Background: a 25 kg drone has a single fin, glued on its tail cone, with a rudder behind it. The rudder's servo has to find room inside.

Datum in mm: where the fin spar's axis crosses the thrust line; aft and up are positive.

- Spar: an upright tube of 7075-T6 aluminium, 8 across with a 1 mm wall, ending at 228 up.
- Cone's top: 48 up at 110 ahead, 34 up at 40 aft. From 105 aft a fixed stub rises to 42 up.
- Rudder hinge: starts 127 aft and 43 up, leans back 7°, and ends about 318 up. Its nose radius falls from 10 to 4.5. A 3 mm pin at the top must be held.
- Servo: 40 × 20 × 38, shaft down, parallel to the hinge and 75 ahead of it, output face 24 up along the hinge, lid on the right, arm out on the left. Its lead comes up 26 aft.
- Side load: 60 N, about 120 above the cone.
- 20 a year, all weathers.

The servo is 20 mm wide, so the fin needs depth low down. An 8 % section with a chord of about 375 mm at the servo's lower end is 30 mm thick at most and takes it inside the skin, but barely. At the servo's upper rear corner the fin is 23 mm thick, and a left wall of full thickness would clear the servo by 0.1 mm, while a sintered wall strays by about 0.3. So that wall is hollowed 0.4 mm deeper there, which leaves 1 mm of it and clears the servo by 0.5 mm. Upward the chord shrinks to 182 mm, with the leading edge swept back.

The fin is a shell with 1.4 mm side walls in sintered PA12. Pockets, collars and the curved foot come in one piece, without a mould.

Two collars, each 14 mm high, grip the spar at 46 and 208 mm up. The spar alone would take the 60 N: 7.2 N m on 34 mm³ is about 210 MPa, within reach of a strong aluminium tube. The foot is solid where it is glued, and copies the cone with a 0.1 mm gap.

The right side has an opening for the servo and its lid, the left a slot for the arm. An 8 mm hole passes the lead.

Behind, the fin's straight edge stops ahead of the rudder's nose, by 0.9 mm at the top and 0.8 mm at the foot. With the foot of the edge 0.3 mm further aft the gap there would be 0.5 mm, and 0.3 mm of print scatter on each part could make the rudder rub. The web in front of that gap is 1.5 mm thick at the foot; a pocket 1 mm longer would leave just 0.5 mm. Its tip reaches back over the rudder and holds the upper pin.

The model, in CadQuery:

```python
"""Fin. X runs aft, Y to the right and Z up from the propeller hub on the thrust line; the brief's datum lies at x = 1610."""

import math
import cadquery as cq

BOND = 0.1  # epoxy line between the fin and the cone with its stub
GLUE_PLAY = 0.3
HULL = [
    (14, 50, -112, 31, -55, 1.9, 2.8), (24, 62, -124, 39, -55, 1.9, 2.8), (45, 72, -134, 44, -55, 1.9, 2.8),
    (130, 85, -151, 54, -52, 2.0, 2.8), (235, 95, -160, 70, -45, 2.1, 3.0), (410, 104, -160, 94, -35, 2.3, 3.2),
    (560, 108, -160, 105, -25, 2.6, 3.2), (700, 108, -160, 103, -20, 2.6, 3.2), (780, 107, -155, 97, -18, 2.6, 3.0),
    (875, 105, -140, 88, -16, 2.5, 2.7), (1000, 99, -125, 79, -15, 2.4, 2.4), (1180, 86, -108, 70, -15, 2.2, 2.2),
    (1330, 72, -93, 59, -15, 2.1, 2.1), (1500, 54, -77, 48, -12, 2.0, 2.0), (1650, 38, -71, 34, -9, 2.0, 1.8),
    (1790, 23, -69, 18, -8, 2.0, 1.6), (1870, 14, -65, 7, -8, 2.0, 1.6)]
HULL_STEP = 30
HULL_DRAFT = 1.5
RING_X = 1330
CONE_END = 1715
TAIL_X = 1862
TAIL_THICK = 0.08
TAIL_SPAR = (1738, 8, 600)
FIN = [(5, 1440, 1867), (319, 1639, 1821), (335, 1654, 1819), (346, 1683, 1815), (353, 1720, 1806), (356, 1750, 1792)]  # z, leading and trailing edge
RUDDER_FOOT = (1737, 43)
RUDDER_RAKE = 7
RUDDER_H = 277
FIN_SPAR = (1610, 8, 228)
RUDDER_LINK = 24
FIN_LEAD_X = 1636
FIXED_WALL = 1.4
RUDDER = cq.Location((RUDDER_FOOT[0], 0, RUDDER_FOOT[1]), (0, 1, 0), RUDDER_RAKE)
ROD = 75
LINK_Z = 5


def polar(r, degrees):
    return r * math.cos(math.radians(degrees)), r * math.sin(math.radians(degrees))


def point(place, x=0, y=0, z=0):
    return cq.Vector(*(place * cq.Location((x, y, z))).toTuple()[0])


def peg(place, d, z0, z1):
    return cq.Solid.makeCylinder(d / 2, z1 - z0, cq.Vector(0, 0, z0)).moved(place)


def block(x0, x1, y0, y1, z0, z1):
    return cq.Solid.makeBox(x1 - x0, y1 - y0, z1 - z0, cq.Vector(x0, y0, z0))


def prism(points, half):
    """A side view drawn through to half on either side of the centre plane."""
    return cq.Workplane("XZ").polyline(points).close().extrude(half, both=True)


def blend(table, x):
    """The row of a table at x, on curves that pass through its rows and never overshoot them."""
    xs = [r[0] for r in table]
    k = min(max(sum(s <= x for s in xs) - 1, 0), len(xs) - 2)
    rate = lambda i: [(b - a) / (xs[i + 1] - xs[i]) for a, b in zip(table[i], table[i + 1])]
    slope = lambda i: [2 * p * q / (p + q) if p * q > 0 else 0 for p, q in zip(rate(max(i - 1, 0)), rate(min(i, len(xs) - 2)))]
    h = xs[k + 1] - xs[k]
    t = (x - xs[k]) / h
    return [(1 + 2 * t) * (1 - t) ** 2 * a + t * (1 - t) ** 2 * h * p + t * t * (3 - 2 * t) * b + t * t * (t - 1) * h * q
            for a, b, p, q in zip(table[k], table[k + 1], slope(k), slope(k + 1))]


def shifted(points, by):
    """A curve moved to its left by a wall's thickness."""
    out = []
    for k, (u, v) in enumerate(points):
        (a, b), (c, d) = points[max(k - 1, 0)], points[min(k + 1, len(points) - 1)]
        step = by / math.hypot(c - a, d - b)
        out.append((u - (d - b) * step, v + (c - a) * step))
    return out


def flank(x, inset=0):
    """The right side of the fuselage at x as (y, z) points from keel to spine, with draft from the centre seam."""
    _, half, keel, spine, mid, above, below = blend(HULL, x)
    lean, points = math.tan(math.radians(HULL_DRAFT)), []
    for rise, power, turns in ((keel - mid, below, range(100, 0, -1)), (spine - mid, above, range(101))):
        for k in turns:
            c, s = polar(1, 0.9 * k)
            y = half * c ** (2 / power) if k < 100 else 0
            points.append((y, mid + (rise - math.copysign(lean * y, rise)) * s ** (2 / power)))
    points = shifted(points, inset)
    return [(0, points[0][1]), *points[1:-1], (0, points[-1][1])]


def section(x, inset=0):
    points = [cq.Vector(x, *p) for p in flank(x, inset)]
    run = [0]
    for a, b in zip(points, points[1:]):
        run.append(run[-1] + (b - a).Length)
    between = []
    for k in range(1, 18):
        s = run[-1] * k / 18
        i = sum(r <= s for r in run) - 1
        between.append(points[i] + (points[i + 1] - points[i]) * ((s - run[i]) / (run[i + 1] - run[i])))
    y, z = polar(run[-1] / 18, HULL_DRAFT)
    edge = cq.Edge.makeSpline(
        [points[0], *between, points[-1]],
        tangents=[cq.Vector(0, y, z), cq.Vector(0, -y, z)],
        parameters=list(range(19)),
        scale=False,
    )
    return cq.Wire.assembleEdges([edge, edge.mirror("XZ")])


def hull(x0, x1, inset=0, step=HULL_STEP):
    count = max(round((x1 - x0) / step), 2)
    return cq.Solid.makeLoft([section(x0 + (x1 - x0) * k / count, inset) for k in range(count + 1)])


def tail_body(inset=0):
    return hull(RING_X - 30, TAIL_X + 6, inset)


def thickness(nose, tail, x):
    """Half the thickness of a symmetric tail section, with a trailing edge of 1 mm."""
    s = max(x - nose, 0) / (tail - nose)
    return 5 * TAIL_THICK * (tail - nose) * (0.2969 * math.sqrt(s) - 0.126 * s - 0.3516 * s ** 2 + 0.2843 * s ** 3 - 0.1036 * s ** 4) + 0.5 * s


def tail_section(z, nose, tail, inset=0, end=None):
    """A tail section at height z; with a positive inset, the room in it as far as end."""
    start, end = nose + (0.05 * (tail - nose) if inset > 0 else 0), end or tail
    xs = [start + (end - start) * (k / 12) ** 2 for k in range(13)]
    upper, lower = ([cq.Vector(x, way * (thickness(nose, tail, x) - 1.05 * inset), z) for x in xs] for way in (1, -1))
    if not inset:
        return cq.Wire.assembleEdges([
            cq.Edge.makeSpline(upper[::-1] + lower[1:], parameters=list(range(25))),
            cq.Edge.makeLine(lower[-1], upper[-1]),
        ])
    curves = [cq.Edge.makeSpline(points, parameters=list(range(13))) for points in (upper, lower)]
    return cq.Wire.assembleEdges([
        curves[0], cq.Edge.makeLine(upper[-1], lower[-1]), curves[1], cq.Edge.makeLine(lower[0], upper[0])
    ])


def edges_at(table, at):
    (s0, *a), (s1, *b) = table[:2]
    return [p + (q - p) * (at - s0) / (s1 - s0) for p, q in zip(a, b)]


def rudder_size(z):
    """Nose radius of the rudder, z along its hinge."""
    at = point(RUDDER, z=z)
    return thickness(*edges_at(FIN, at.z), at.x)


RUDDER_TOP, STUB_TOP = FIN[1][0] - 1, RUDDER_FOOT[1] - 1
FIN_FOOT = [(1420, 0), (1420, 60), (1500, 51), (1650, 37), (1711, 31), (1711, STUB_TOP + 3), (1760, STUB_TOP + 3), (1760, 0)]  # solid where it is bonded on


def fin_body():
    return cq.Solid.makeLoft([tail_section(z, nose, tail) for z, nose, tail in FIN], True)


def cove(z):
    at = point(RUDDER, -rudder_size(z) - 0.8, 0, z)
    return at.x, at.z


def room(z, end):
    return tail_section(z, *edges_at(FIN, z), FIXED_WALL, end)


foot, top = cove(-2.3), cove(RUDDER_H)  # ends of the rear edge; the foot is level with the stub's top
case = RUDDER * cq.Location((0, 0, RUDDER_LINK), (1, 0, 0), 180) * cq.Location((-ROD, 0, 0))

cavity = cq.Workplane(
    obj=cq.Solid.makeLoft([room(FIN[0][0] - 1, CONE_END + 3.8), room(RUDDER_TOP - 4, top[0] - 3)], True)
).cut(prism(FIN_FOOT, 30))

part = cq.Workplane(obj=fin_body()).cut(cavity)
part = part.cut(peg(cq.Location((FIN_LEAD_X, 0, 0)), 8, 20, 60))
for z in (46, FIN_SPAR[2] - 20):  # collars round the spar
    half = thickness(*edges_at(FIN, z + 14), FIN_SPAR[0] - 6) - 0.2
    part = part.union(block(FIN_SPAR[0] - 6, FIN_SPAR[0] + 6, -half, half, z, z + 14))

part = part.cut(tail_body(-BOND))
part = part.cut(prism([(CONE_END, -10), (CONE_END, STUB_TOP + BOND), (foot[0], STUB_TOP + BOND), (top[0], FIN[1][0] + 0.4),
                       (1900, FIN[1][0] + 0.4), (1900, -10)], 30))
part = (
    part
    .cut(peg(cq.Location((FIN_SPAR[0], 0, 0)), TAIL_SPAR[1] + GLUE_PLAY, 0, FIN_SPAR[2] + 1))
    .cut(peg(RUDDER, 3 + GLUE_PLAY, RUDDER_H - 2, RUDDER_H + 45))
    .cut(block(-19, 39, -30, -4, -39, 8).moved(case))
    .cut(block(-14, 14, 4, 30, LINK_Z - 4, LINK_Z + 9.5).moved(case))
    .cut(block(-7, 22, -30, 8, 0, LINK_Z + 1).moved(case))
    .cut(block(0, 30, 0, 10.5, -38.5, -5).moved(case))  # the left wall clears the servo's upper rear corner by 0.5
)

result = part
```
